- **Job:** clamps two plates of a toy spider face to face. Two join the neck to the body, and two hold the face on and carry the eyes.
- **Plates:** each 6 mm thick, with a 6.4 mm bore and a recess 7.8 mm wide and 2 mm deep at both faces. The pin enters from one side and must not stand out at the other.
- **Above the neck:** another plate lies 6 mm over the clamped pair and should rest on the pins when the neck bends.
- **Eyes:** an 8 mm disc with an adhesive pad sticks on top.
- **Load:** a hand on the toy bends the neck with up to 380 N mm, shared by two pins and the plate above.
- **Handling:** no play; a child of six fits it with at most 20 N and takes it out without tools.
- **Volume:** 400,000 a year.

The eye's pad decides the material: it holds on PA6 but poorly on acetal.

The hexagon head is 10.3 mm across flats, wide enough for the 8 mm eye, and 5.9 mm high, so the plate above meets it after 0.1 mm. A 7.4 mm waist gives small fingers a hold.

The shank passes both plates and ends 0.1 mm short of the far face. It is 6.45 mm thick in a 6.4 mm bore, so it has to give. In the second plate it is slit into two tongues. In the first, a 3.6 × 4 mm window lets it spring as well. Head and lips do the holding, and the lips' catching flank is steep, 67° from the axis, because the neck pries on it. With a flank of 65° they are estimated to start riding at about 360 N mm, just short of the 380 asked. At 67° the hold grows at least as the tangent does, by 10%, to about 395 N mm. Slimming the shank at the tongues' roots, as told below, costs some 2% of that and leaves about 387. That is little to spare, so the hold has to be tested on a built neck. Taking the pin out gets harder by as much as the hold gains, so that pull has to be tested by hand.

Cores from both ends keep the walls thin, with a 1.2 mm floor between them. That floor is a solid disc and cannot spring. At the full 6.45 mm it would be squeezed by 0.05 mm in the first plate's bore and bear with about 5 MPa on 24 mm², and at a friction of 0.25 it would take some 30 N to push through, against the 20 allowed. So the shank is slimmed to 6.3 mm round the floor, which passes the bore with 0.05 mm to spare all round and leaves the push to the sprung walls and the lips. The slimming starts gently 3 mm below the head and runs out at 6 mm, so that no shoulder catches on the bore's edge. Most of it ends up in the first plate's far recess and holds nothing; the bore still grips the full shank over its first millimetre. The pin is injection moulded in a split mould. Dry nylon is stiffer, so the push-in force has to be tested in dry air too.

CAD program (CadQuery, mm):

```python
"""Fixing pin. Holds two flat pieces together; of nylon, to which the eye's pad sticks."""

from math import cos, radians, tan
import cadquery as cq

THICK = 6
BORE_D = 6.4
RECESS_D = 7.8
RECESS_DEPTH = 2
DRAFT = 0.5
GRIP_D = 6.45  # takes up the play in the pin hole; the lips do the holding
END_PLAY = 0.3  # of pins on which a piece turns; this one has none
GAP = END_PLAY / 3
HOLLOW_D = 4.5
LIP_D = 7
LIP_LAND = 0.2
LIP_ARC = 56
PIN_FLANK = 67  # degrees from the axis, on the side that catches; steep, because the neck pries
TIP_CHAMFER = 0.3
TIP_BACK = 0.1
SLIT = 2.2
THROAT_R = 1
THROAT_END = 2.2  # from the far face of the piece that the lips catch
PIN_THROAT = 3.6
PIN_SLIT_FROM = 5.4
PIN_RELIEF = 4  # a window lets the fixing pin's shank spring in the first piece
PIN_FLOOR = 1.2  # between the hole in the pin's head and the roots of its tongues
PIN_SLIM_D = 6.3  # the floor can't spring, so it has to pass the first piece's bore freely
PIN_SLIM = ((GRIP_D / 2, 3), (PIN_SLIM_D / 2, 4.1), (PIN_SLIM_D / 2, 5.5), (GRIP_D / 2, 6))  # radius and place; eased ends don't catch on the bore
HEAD_AF = 10.3
HEAD_HEIGHT = THICK - GAP  # the neck plate bears on the heads at the nape
HEAD_CORNER_R = 0.6
HEAD_EDGE_R = 0.2
WAIST_R = 0.3
FLANGE = 1.3
WAIST_AF = 7.4
HEAD_HOLE_D = 4.2
SIDES = (-1, 1)


def snap_end(shank_d, layers, flank, lip_d=LIP_D, slim=()):
    """A shank along +z through so many flat pieces, with a ramped lip that catches in the last one's recess; slim outlines a thinner stretch."""
    catch, tip = layers * THICK - RECESS_DEPTH, layers * THICK - TIP_BACK
    foot, crest = (catch + (d - BORE_D) / 2 / tan(radians(flank)) for d in (shank_d, lip_d))
    nose, root = tip - TIP_CHAMFER, shank_d / 2 - TIP_CHAMFER
    end = (
        cq.Workplane("YZ")
        .polyline([(0, 0), (shank_d / 2, 0), *slim, (shank_d / 2, nose), (root, tip), (0, tip)])
        .close()
        .revolve(360, (0, 0, 0), (0, 1, 0))
    )
    # Two narrow lips, which pass the bore when the tongues give
    lip = (
        cq.Workplane("XZ")
        .polyline([(root, foot), (shank_d / 2, foot), (lip_d / 2, crest), (lip_d / 2, crest + LIP_LAND), (shank_d / 2, nose), (root, nose)])
        .close()
        .revolve(LIP_ARC, (0, 0, 0), (0, 1, 0))
    )
    for side in SIDES:
        end = end.union(lip.rotate((0, 0, 0), (0, 0, 1), 90 - 90 * side - LIP_ARC / 2))
    return end


def window(bottom, height):
    """A rounded opening, through the shank along y."""
    return (
        cq.Workplane("XY", origin=(0, 0, bottom))
        .box(PIN_THROAT, RECESS_D, height, centered=(True, True, False))
        .edges("|Y")
        .fillet(THROAT_R)
    )


def slit(start, end, width=SLIT):
    """The slit, through along y, that parts a shank into two tongues; a throat at its bottom makes them softer."""
    bottom = start + THROAT_R
    return (
        cq.Workplane("XZ")
        .center(0, (bottom + end + width) / 2)
        .slot2D(end + width - bottom, width, 90)
        .extrude(RECESS_D / 2, both=True)
        .union(window(start, end - THROAT_END - start))
    )


def hollow(mouth, bottom, diameter=HOLLOW_D):
    """The drafted core of a pin, from its mouth to its bottom along z."""
    depth = abs(bottom - mouth)
    core = cq.Solid.makeCone(
        diameter / 2,
        diameter / 2 - depth * tan(radians(DRAFT)),
        depth,
        cq.Vector(0, 0, mouth),
        cq.Vector(0, 0, 1 if bottom > mouth else -1),
    )
    return cq.Workplane(obj=core)


def pin_head():
    """The origin is under the head, and the shank will point to +z."""
    flange = (
        cq.Workplane("XY", origin=(0, 0, -FLANGE))
        .polygon(6, HEAD_AF / cos(radians(30)))
        .extrude(FLANGE)
        .edges("|Z")
        .fillet(HEAD_CORNER_R)
        .faces("|Z")
        .edges()
        .fillet(HEAD_EDGE_R)
    )
    waist = (
        cq.Workplane("XY", origin=(0, 0, -FLANGE))
        .polygon(6, WAIST_AF / cos(radians(30)))
        .extrude(2 * FLANGE - HEAD_HEIGHT)
    )
    reach = WAIST_AF / 2 + WAIST_R
    return (
        waist.union(flange)
        .union(flange.translate((0, 0, FLANGE - HEAD_HEIGHT)))
        .edges("#Z")
        .edges(cq.selectors.BoxSelector((-reach, -reach, -HEAD_HEIGHT), (reach, reach, 0)))
        .fillet(WAIST_R)
    )


result = (
    pin_head()
    .union(snap_end(GRIP_D, 2, PIN_FLANK, slim=PIN_SLIM))
    .cut(hollow(-HEAD_HEIGHT, PIN_SLIT_FROM - PIN_FLOOR, HEAD_HOLE_D))
    .cut(hollow(2 * THICK, PIN_SLIT_FROM))
    .cut(slit(PIN_SLIT_FROM, 2 * THICK))
    .cut(window(PIN_SLIT_FROM - PIN_FLOOR - PIN_RELIEF, PIN_RELIEF))
)
```
